- Two of these surround a one-piece tie bar and pass a hydraulic piston's force into it. They must go on from the side.
- Force: 1,770 kN along the bar, pushing away from the piston, once per moulding cycle.
- Datum: the piston's back face, x away from it. The piston's hole is 170.1 mm.
- Bar: 170 mm diameter, with three grooves 25 mm wide, 132 mm at the root, with 10 mm root radii. They start at x -2, 46 and 94.
- A cup with a 210 mm bore, 145 mm deep, closes over the pair and keeps it together.
- Surroundings: hydraulic oil.
- Four bars per machine, 320 pieces a year.

The force is high and the room is a ring only 20 mm deep round the bar, so the material is 42CrMo4.

Three teeth, each 23 mm wide, bear on the grooves' far flanks at x 23, 71 and 119. The near side keeps 2 mm of play, so the pair slips in easily. The tips are bored to 153 mm and clear the root radii, which end at 152 mm. Bearing pressure on the flanks is 1,770 kN / 12,700 mm² = 139 MPa. The teeth shear at 47 MPa.

The outside is 209 mm for the 210 mm cup. Against the piston that leaves a ring of about 11,400 mm², at 155 MPa. Each half ends 2 mm short of the middle, so the two never touch before they seat.

The blank is flame-cut from preheated plate with 5 mm of stock all round, faced to 119 mm, and milled to 209 mm outside, 153 mm inside and 2 mm from the middle. It can't stay as flame-cut: an edge this deep is a millimetre or more out, and the cup leaves only 0.5 mm all round. A disc cutter then makes the two spaces between the teeth, and the piece is blackened.

CAD program (build123d, mm):

```python
"""Collar half."""

from build123d import *

CUT = Mode.SUBTRACT


def both(half):
    return (-half, half)


BAR_D = 170
COLLAR_D = 210
GROOVE_D = 132
GROOVE_W = 25
GROOVE_R = 10
GROOVE_PITCH = 48
LOCK_T = 120
NUT_PLAY = 0.5
NUT_TOOTH = GROOVE_PITCH - GROOVE_W
TOOTH_TIP_D = GROOVE_D + 2 * GROOVE_R + 1


def point(axis, along, spot):
    """A point from its place along an axis and its two other coordinates, in the order x, y, z."""
    xyz = list(spot)
    xyz.insert("XYZ".index(axis), along)
    return tuple(xyz)


def block(x, y, z, mode=Mode.ADD):
    """A box between two values on each axis."""
    with Locations(tuple(sum(span) / 2 for span in (x, y, z))):
        Box(*(abs(b - a) for a, b in (x, y, z)), mode=mode)


def rod(axis, d, span, spots=((0, 0),), mode=Mode.ADD):
    """Cylinders along an axis, one at each spot."""
    with Locations(*(point(axis, sum(span) / 2, spot) for spot in spots)):
        Cylinder(d / 2, abs(span[1] - span[0]), rotation={"X": (0, 90, 0), "Y": (90, 0, 0), "Z": (0, 0, 0)}[axis], mode=mode)


def bore(axis, d, span, spots=((0, 0),)):
    rod(axis, d, span, spots, CUT)


def outline(points):
    """A polygon; a third number rounds that corner."""
    with BuildSketch() as shape:
        with BuildLine():
            Polyline(*(p[:2] for p in points), close=True)
        make_face()
        for u, v, radius in (p for p in points if len(p) > 2 and p[2]):
            fillet(shape.vertices().sort_by_distance((u, v, 0))[0], radius)
    face = shape.face()
    return face if face.normal_at().Z > 0 else -face


def turned(profile, mode=Mode.ADD):
    """A body of revolution about X, from its half section as (x, diameter) or (x, diameter, corner radius)."""
    revolve(outline([(p[0], p[1] / 2, *p[2:]) for p in profile]), Axis.X, mode=mode)


def make_ring(inside, outside, width):
    """A ring of plain section, along X from 0."""
    with BuildPart() as ring:
        turned([(0, inside), (width, inside), (width, outside), (0, outside)])
    return ring.part


def lock_teeth():
    for k in range(2):
        bore("X", BAR_D + 3, (NUT_TOOTH + k * GROOVE_PITCH, (k + 1) * GROOVE_PITCH))


def collar_blank(thickness=LOCK_T - 2 * NUT_PLAY):
    with BuildPart() as half:
        add(make_ring(TOOTH_TIP_D, COLLAR_D - 1, thickness))
        block((0, thickness), (-COLLAR_D, 2), both(COLLAR_D), CUT)
    return half.part


with BuildPart() as half:
    add(collar_blank())
    lock_teeth()

result = half.part
```
